Each shin of a toy robot is a pair of these, so the works needs 200,000 a year. Taking the ankle's M3 pivot as datum, both members of the pair have an M3 screw 30 mm up for a shin plate's bracket; the inner one holds the pelvis stud at 60 mm and the outer one the knee stud at 50 mm, both M3. The curved shin plate comes within 5.3 mm of the screw line in front, and the floor is 7.5 mm below the ankle. A tight joint can load the part with 0.25 N·m in its own plane. It is used indoors by children from six, and unused places should show the kit's 4 mm holes at 10 mm pitch as far as possible.

The shin plate sets the width. At 9.6 mm the strip reaches 4.8 mm in front of its screw line and clears the plate by 0.5 mm; a strip 11 mm wide would touch it. The same half width keeps the lower end 2.7 mm off the floor.

Inner and outer members share one blank with seven holes, so one die does for both. The end holes are 3.3 mm, for a close ankle pivot and pelvis stud, and the five between are 4 mm. The outer member's top hole stays free at 3.3 mm, which is the price of a shared blank. The knee stud goes through a 4 mm hole, which is acceptable because a nut fixes it there and it does not turn in the strip.

The material is stainless steel 430, 0.76 mm thick, blanked from coil and tumbled. In its own plane 0.25 N·m gives about 23 MPa at a 4 mm hole.

The model, in build123d:

```python
"""Strip 7."""

from build123d import *

PITCH = 10
HOLE = 4
FIT = 3.3  # a hole that turns on its screw or keys a piece on it; it lies under the head or nut
WIDTH = 9.6  # of every strip and bracket
T = 0.76  # all strips and brackets
STRIP_7 = (FIT, *[HOLE] * 5, FIT)
holes = STRIP_7

span = (len(holes) - 1) * PITCH
with BuildPart() as strip:
    with BuildSketch():
        with Locations((span / 2, 0)):
            SlotCenterToCenter(span, WIDTH)
        for k, hole in enumerate(holes):
            with Locations((k * PITCH, 0)):
                Circle(hole / 2, mode=Mode.SUBTRACT)
    extrude(amount=T)

result = strip.part
```
